Each strip reel on our assembly line sits on a stand, and we need the horizontal beam on top of its post. The datum is the middle of the beam's top, above the post; plus is the way the stand reaches.

Under the beam is the post's cap, 92 × 30 mm. On top are the reel's bearing block at 0 and a paper winder's base from 60 to 340 mm. A control box hangs in front at 192 mm. Behind, a steel plate with strip guides, about 80 N, is fixed at −120 and 318 mm. All fixings are pairs of M6 screws, 70 mm apart, and fitters must be able to shift them along when setting the strip's path. The full reel adds 100 N at the post, 75 mm behind the beam's middle. Indoor use; 48 beams a year.

Fixings on four sides that must slide along suggest a slotted profile rather than a drilled tube. A standard 30 × 60 mm aluminium profile with 8 mm slots takes double M6 nuts anywhere along its length. At 48 a year it only has to be sawn, with no drilling at all.

The 60 mm side stands upright. The loads bend the beam downwards, and this way it is several times stiffer than lying flat. The 30 mm width matches the post's cap. The reel also tips the beam backwards with 7.5 N m. Over the 13 mm of flat behind the cap's screws, that pulls each of the two M6 with about 290 N, which is little for them. Upright, the profile also has two slots on each side face, so the box and the plate can hang at different heights.

The length is 664 mm, set 83 mm off the post, so it reaches from −249 to 415 mm. That leaves full slot beyond the outer fixings for adjustment. The 6.8 mm cores in the ends take push-in caps.

The part in CadQuery (millimetres):

```python
"""Reel beam. The origin is the middle of its top, halfway along; the datum above the post is at x = -83."""

import cadquery as cq

SIDES = (-1, 1)
BEAM = (664, 30, 60)
BEAM_CORE = 6.8
T_SLOT = [(4.1, 1), (4.1, -2.2), (8, -2.2), (8, -4.8), (3.8, -9)]
T_SLOT_R = 0.5

length, depth, height = BEAM
middle = -height / 2
cores = (-depth / 2, -height + depth / 2)


def mirrored(half):
    """A whole outline from its right half."""
    return [*half, *[(-u, v) for u, v in reversed(half)]]


# The slot in the top; all its corners are rounded but those at the mouth
slot = (
    cq.Workplane("YZ", origin=(-length / 2, 0, 0))
    .polyline(mirrored(T_SLOT))
    .close()
    .extrude(length)
    .edges("|X")
    .filter(lambda e: abs(abs(e.Center().y) - T_SLOT[0][0]) > 0.01)
    .fillet(T_SLOT_R)
)

piece = (
    cq.Workplane("XY", origin=(0, 0, middle))
    .box(length, depth, height)
    .edges("|X")
    .fillet(2)
)

# Top and bottom slots
piece = piece.cut(slot).cut(slot.rotate((0, 0, middle), (1, 0, middle), 180))

# Side slots, level with the cores
for core in cores:
    for side in SIDES:
        side_slot = slot.rotate((0, 0, cores[0]), (1, 0, cores[0]), side * 90)
        piece = piece.cut(side_slot.translate((0, 0, core - cores[0])))

# Core bores
piece = piece.cut(
    cq.Workplane("YZ", origin=(-length / 2, 0, 0))
    .pushPoints([(0, core) for core in cores])
    .circle(BEAM_CORE / 2)
    .extrude(length)
)

# Hollow between the cores
piece = piece.cut(
    cq.Workplane("XY", origin=(0, 0, middle))
    .box(length, depth - 6, 9)
    .edges("|X")
    .fillet(2)
)

result = piece
```
